A drone carries its cargo box by the handle, on one sliding pin. When the pin is drawn, the box drops.

Distances along the pin's axis, from the middle of the handle:
- Two fixed aluminium fingers with 6 mm bores, from -9.5 to -3.5 and from 3.5 to 22.
- Between them hangs the handle: two layers of card, 2.1 mm in all, with an 8 mm eye.
- A flat link pulls the pin at 28. It turns on a shoulder screw with 3 mm of M3 thread, square to the pin; the shoulder's seat is 1 mm off the pin's axis.
- Stroke: 16.6 mm toward the link.
- Load: 100 N across the pin at the handle; it must still slide under the box's own 20 N.
- Rain, no lubrication. 50 a year.

Sliding dry in the rain rules out plain steel, so I take stainless 303, which also turns and taps easily. The pin is bright bar, ground to 5.95 mm for 0.05 mm of play in the bores.

Strength isn't the problem: 100 N in the middle of a 7 mm gap bends the pin with 175 N mm, or about 8 MPa. The diameter serves the card, which a thinner pin would cut, and the thread.

Shut, the tip stands at -9, which puts 5.5 mm of pin in the far finger. Drawn by 16.6 mm it stands at 7.6, 4 mm clear of the gap, and the long finger still guides it. The tip tapers over 2 mm to find eye and bore.

For the link I mill a flat 1 mm off the axis. It starts at 23, just outside the finger, and leaves 4 mm of metal, enough for the whole 3 mm thread. The pin ends at 32.

The model, in build123d:

```python
"""Release pin."""

from build123d import *

PIN_D = 5.95
PIN_TIP = -9
PIN_EYE = 28
PIN_END = 32
PIN_FLAT_X = 1
PIN_FLAT_FROM = 23
ALONG_X = (0, 90, 0)

with BuildPart() as pin:
    with BuildSketch():
        Polygon((0, PIN_TIP), (PIN_D / 2 - 1, PIN_TIP), (PIN_D / 2, PIN_TIP + 2), (PIN_D / 2, PIN_END - 0.3), (PIN_D / 2 - 0.3, PIN_END), (0, PIN_END), align=None)
    revolve(axis=Axis.Y)
    with Locations((PIN_FLAT_X, PIN_FLAT_FROM)):
        Box(PIN_D, PIN_END, 2 * PIN_D, align=(Align.MIN, Align.MIN, Align.CENTER), mode=Mode.SUBTRACT)
    with Locations((0, PIN_EYE)):
        Cylinder(3 / 2, 2 * PIN_D, rotation=ALONG_X, mode=Mode.SUBTRACT)

result = pin.part
```
